- Stops a pipette's volume nut from turning. When freed, it turns with the nut to trim the volume. Datum: axis and handle foot, mm.
- Runs on a fixed 12.4 spigot, top at 15.4, and round a turning 13.2 sleeve from 31.4 up.
- Nut: 8.2 across, two opposite keys 2 wide reaching radius 6, sliding between 16.2 and 30.6.
- Frame: floor 13.7, side walls 9.3 from the axis, rear wall at 6.2 between 17.5 and 29.5. A lip 8.6 wide, 8.05 behind the axis, 29.5 to 32.9, can serve as end stop.
- Rear slider: three teeth 6° apart, tips at radius 8.25, 35.7 to 37.7. It drops 2.5 to free the ring.
- Drag spring round the sleeve at 42.5; tails 36° either side of the front, out to radius 8.9.
- Scale read from behind at 41.5: ten 6° steps each way, then a stop.
- Torque 100 N·mm; 121 °C steam; 20,000 yearly.

The keying must hold its shape through steam, and the piece carries fine teeth and a scale, so it is moulded in PPS-GF40.

Between the two bearings the ring narrows to a tube of 5.95 mm radius, which passes the frame's rear wall with 0.25 mm. Two parallel slots, 2.12 mm wide, run right through the tube for the keys. At 100 N·mm each key presses with about 10 N.

The back half has 28 teeth at the click's 6° pitch. They are pointed below, where the slider's teeth enter, so they find the nearest step. The front half is a plain flange. Its ends meet the frame's lip after 61.2° each way, just past the tenth tick.

Above the teeth, a drum of 9 mm radius carries 21 ticks, every fifth one long. Two notches in its rim take the spring's tails.

The model, in build123d:

```python
"""Offset ring. Keys the stop nut. Freed, it goes round with the spindle, a tooth and a tick a click: the counter moves and the stop
does not. It runs on the fixed spigot and round the turning sleeve."""

from math import copysign, cos, radians, sin
from build123d import *

DRAFT = 0.6
UP = (Align.CENTER, Align.CENTER, Align.MIN)
CLICKS = 60
CLICK = 360 / CLICKS
SCALE_H = 41.5
HATCH_TOP = 36
WALL_Y = 6.2
LIP_H = 29.5
MASK_Y = -7.7
BAYS = [(9.3, 13.7, 51.4, WALL_Y), (8.55, 53.4, 78.6, MASK_Y), (8.55, 81, 93.3, 0)]  # half width, floor, ceiling, parting
OFFSET_BAY, COUNTER_BAY, LOCK_BAY = BAYS
FIRST_STOP = 16
CUP_R = 6.2
NUT_R = 4.1
NUT_KEY = 2
NUT_KEY_R = 6
STOP_H = 31.4
STOP_R = 6.6
DRAG_H = 42.5
SCALE_R, OFFSET_DRUM, OFFSET_WAIST = 9, HATCH_TOP + 2, (FIRST_STOP + 1.2, LIP_H + 0.3)
POINT_W, POINT_L = 0.45, 0.7  # half width and length of the point on teeth that slide into mesh


def outline(plane, *points):
    """A closed sketch through (u, v) or (u, v, corner radius)."""
    with BuildSketch(plane) as sketch:
        Polygon(*[p[:2] for p in points], align=None)
        for u, v, radius in (p for p in points if len(p) == 3):
            fillet(sketch.vertices().sort_by_distance((u, v, 0))[0], radius)
    return sketch.sketch


def profile(*points):
    """The half section (r, z) of a round piece."""
    return outline(Plane.XZ, *points)


def wedge(z, half_angle, toward=-90):
    """A sector about the axis, reaching past the handle."""
    corners = [(30 * cos(radians(toward + a)), 30 * sin(radians(toward + a))) for a in (-half_angle, 0, half_angle)]
    return outline(Plane.XY.offset(z), (0, 0), *corners)


def pointed_teeth(flank, point, end, angles, draft=0):
    """Teeth of (radius, half thickness) between two heights, pointed at the first, so that they find the gaps of their mates."""
    w, shoulder = POINT_W, point + copysign(POINT_L, end - point)
    with BuildPart() as tooth:
        extrude(outline(Plane.XY.offset(end), *[(r, -t) for r, t in flank], *flank[::-1]), point - end, taper=draft)
        extrude(outline(Plane.YZ.offset(flank[0][0]), (0, point), (w, shoulder), (w, end), (-w, end), (-w, shoulder)), 2,
                both=True, mode=Mode.INTERSECT)
    return [tooth.part.rotate(Axis.Z, angle) for angle in angles]


def spaced(count, first=0):
    return [first + k * 360 / count for k in range(count)]


foot, teeth, rim, cup = OFFSET_BAY[1] + 0.05, HATCH_TOP - 0.5, SCALE_H + 2, STOP_H - 0.4
(low, high), tube, root = OFFSET_WAIST, WALL_Y - 0.25, SCALE_R - 0.9
with BuildPart() as ring:
    revolve(profile((7, high), (SCALE_R - 0.09, high), (SCALE_R, OFFSET_DRUM), (7, OFFSET_DRUM)))
    # This half flange meets the frame at the scale's last ticks, where the slider stands under a gap
    extrude(wedge(high, 90 - CLICK / 2, 90), OFFSET_DRUM - high, mode=Mode.SUBTRACT)
    revolve(profile((CUP_R + 0.08, foot), (7.35, foot), (7.4, low), (tube, low), (tube, high), (7.75, high), (7.82, teeth),
                    (root, teeth), (root + 0.03, OFFSET_DRUM), (SCALE_R, OFFSET_DRUM), (SCALE_R - 0.1, rim), (7.15, rim),
                    (7.1, DRAG_H - 0.7), (STOP_R + 0.15, DRAG_H - 0.7), (STOP_R + 0.05, cup), (NUT_R + 0.3, cup),
                    (NUT_R + 0.15, FIRST_STOP), (CUP_R + 0.06, FIRST_STOP)))
    flank = [(root - 0.1, 0.31), (root + 0.85, 0.12)]
    add(pointed_teeth(flank, teeth, OFFSET_DRUM, spaced(CLICKS, CLICK / 2)[1:CLICKS // 2 - 1], DRAFT))
    with Locations((0, 0, FIRST_STOP)):  # parallel slots for the nut's keys
        Box(2 * NUT_KEY_R + 0.3, NUT_KEY + 0.12, STOP_H - FIRST_STOP, align=UP, mode=Mode.SUBTRACT)
    for side in (-1, 1):  # notches for the drag spring's tails
        extrude(wedge(DRAG_H - 0.7, 7, side * 40 - 90), 3, mode=Mode.SUBTRACT)
    for count, length in ((21, 1.5), (5, 2.5)):  # every fifth tick is long
        with Locations((0, 0, rim)), PolarLocations(SCALE_R, count, 90 - 10 * CLICK, 20 * CLICK, endpoint=True):
            Box(0.6, 0.35, 2 * length, mode=Mode.SUBTRACT)

result = ring.part
```
